A 500 kg class machine is craned on removable eye bolts. Its lifting lugs lie deep inside sheet-metal boxes, so something must bring each lug's strength up to the lid.

Datum: the lug's top face, heights upward.

- Lug: 31.75 mm thick, with an M24 × 2 thread right through.
- Lid: underside at 46 mm, 2.28 or 3.04 mm thick, with a 22 mm hole. The eye bolt clamps it.
- Eye bolt: DIN 580 M20, collar 40 mm across, shank 30 mm long.
- Pull at the eye: 2.6 kN up and 2.6 kN sideways, acting 84 mm above the datum.
- A box wall stands 30 mm from the axis, so tools reach the piece only from above.
- It stays in place when the eye bolt is taken out.
- 80 a year, indoor use.

Sideways pull governs: 2.6 kN × 84 mm = 218 N m tries to tip the socket off its lug. I make the body 40 mm across, like the eye's collar, and give it a shoulder on the lug. Tightened to 200 N m, the M24 stem pulls with about 42 kN and presses the shoulder with 52 MPa. The tipping and the upward pull relieve 43 MPa, so the joint stays shut.

No spanner fits beside the wall. A 12.1 mm hexagon therefore runs through the middle, and a 12 mm bit reaches it through the M20 thread.

The body is 46 mm tall and ends under the lid. The M20 thread is 32 mm deep, and under the thicker lid 27 mm of the shank engages. A 4 mm relief lets the stem's thread run out, which leaves 24 mm of thread in the lug.

It is turned from C45 bar, and the hexagon is broached.

CAD program (CadQuery, mm):

```python
"""Eye socket."""

import math

import cadquery as cq

LEAD = 0.8  # lead-in chamfer of bores and shaft ends
PITCH = {3: 0.5, 4: 0.7, 5: 0.8, 6: 1, 8: 1.25, 10: 1.5, 12: 1.75, 20: 2.5}  # ISO 261, coarse
EYE_SCREW, EYE_TAP, EYE_SOCKET_D, EYE_SOCKET_H = 20, 32, 40, 46  # for a DIN 580 M20 eye bolt, whose collar clamps the lid on the socket's face of its own size
EYE_STEM = 24
EYE_STEM_L = 28
EYE_RELIEF_D = 21
EYE_RELIEF_L = 4
EYE_HEX = 12.1  # a 12 hexagon bit reaches it through the eye's thread; tightened to 200 N m, with thread lock


def blind_threads(part, d, depth):
    """A threaded hole down the middle of the part's top face."""
    top = part.faces(">Z").workplane(origin=(0, 0, 0))
    return (
        top.hole(d, depth)
        .faces(">Z").workplane(origin=(0, 0, 0))
        .hole(d - PITCH[d], depth + 3 * PITCH[d])
    )


body = (
    cq.Workplane("XY")
    .circle(EYE_SOCKET_D / 2).extrude(EYE_SOCKET_H)
    .faces("<Z").workplane()
    .circle(EYE_RELIEF_D / 2).extrude(EYE_RELIEF_L)
    .faces("<Z").workplane()
    .circle(EYE_STEM / 2).extrude(EYE_STEM_L - EYE_RELIEF_L)
    .faces("<Z").edges().chamfer(2 * LEAD)
)
body = blind_threads(body, EYE_SCREW, EYE_TAP)
body = body.faces(">Z").edges(cq.selectors.RadiusNthSelector(0)).chamfer(LEAD)

hexagon = (
    cq.Workplane("XY", origin=(0, 0, -EYE_STEM_L))
    .polygon(6, EYE_HEX / math.cos(math.radians(30)))
    .extrude(EYE_STEM_L + EYE_SOCKET_H)
)

result = body.cut(hexagon)
```
